When a feeder cart is serviced, a 14 mm rubber-sheathed lead hangs down to a socket under the rear of its table. We need a clip that holds this lead clear of the table. The operator should press it in and pull it out by hand, from behind.

The clip mounts on an aluminium bar that runs fore and aft on the table's right side. The bar is 16 mm wide and 40 mm high, with a flat top and a square rear end. Take that end as the datum. The table reaches 5 mm behind it. The bar's top has two M4 threads on its middle line, 28 and 41 mm ahead of the end and 11 mm deep. The lead hangs upright with its centre 35 mm behind the end and 5.5 mm outboard of the bar's middle. Expect the weight of the lead and an occasional tug downward. It is used in a dry room at 15 to 35 C. We build 150 carts a year and have no tooling money for this part.

Without tooling money, and at 150 a year, I print the clip in PA12 as one piece.

The lead sits in a 14 mm upright bore that opens to the rear. The mouth is about 16.5 mm wide at the outside and narrows to 13 mm, so the rubber has to squeeze by 1 mm to get in or out. The rubber gives, and the jaws can be stout: 6.5 mm beside the bore and about 5 mm at their tips. They are 28 mm tall, twice the lead's diameter, which keeps it upright.

A 10 mm thick foot lies on the bar's top, as wide as the bar, with two holes for M4 screws 13 mm apart. The jaw block hangs 18 mm down over the bar's square end. A downward tug presses it against that end, so the screws do not resist the tilt alone.

CAD program (build123d, mm):

```python
"""Cable clip. The origin is on the middle line of the bar's top, 28 mm ahead of its rear end; +y is forward, +x outboard."""

from build123d import *

Z = Vector(0, 0, 1)
UP = (Align.CENTER, Align.CENTER, Align.MIN)
CLEAR = {3: 3.4, 4: 4.5, 5: 5.5, 6: 6.6, 8: 9}
CHEEK_T = 16
CHEEK_Y = (-28, 322)
CLIP_SCREW_Y = (0, 13)
CLIP_T = 10
CABLE_D = 14


def at(place, way=Z):
    """A place whose z axis points along way."""
    return Plane(place, z_dir=way).location


def drill(places, way, d, depth):
    with Locations(*[at(p, way) for p in places]):
        Cylinder(d / 2, depth, align=UP, mode=Mode.SUBTRACT)


def span(u, v, mode=Mode.ADD):
    """A rectangle between two pairs of limits."""
    with Locations((sum(u) / 2, sum(v) / 2)):
        Rectangle(abs(u[1] - u[0]), abs(v[1] - v[0]), mode=mode)


def about(width):
    return -width / 2, width / 2


y = CHEEK_Y[0]
with BuildPart() as p:
    with BuildSketch(Plane.XY.offset(CLIP_T)) as s:
        Polygon((-8, y), (-8, y - 44), (19, y - 44), (19, y - 32), (8, y - 12), (8, y), align=None)
        fillet(s.vertices(), 2)
        with Locations((5.5, y - 35)):
            Circle(CABLE_D / 2, mode=Mode.SUBTRACT)
            Trapezoid(CABLE_D + 3, 10, 75, align=(Align.CENTER, Align.MAX), mode=Mode.SUBTRACT)
    extrude(amount=-28)
    with BuildSketch():
        span(about(CHEEK_T), (y - 4, CLIP_SCREW_Y[1] + 7))
    extrude(amount=CLIP_T)
    drill([(0, y) for y in CLIP_SCREW_Y], Z, CLEAR[4], CLIP_T)

result = p.part
```
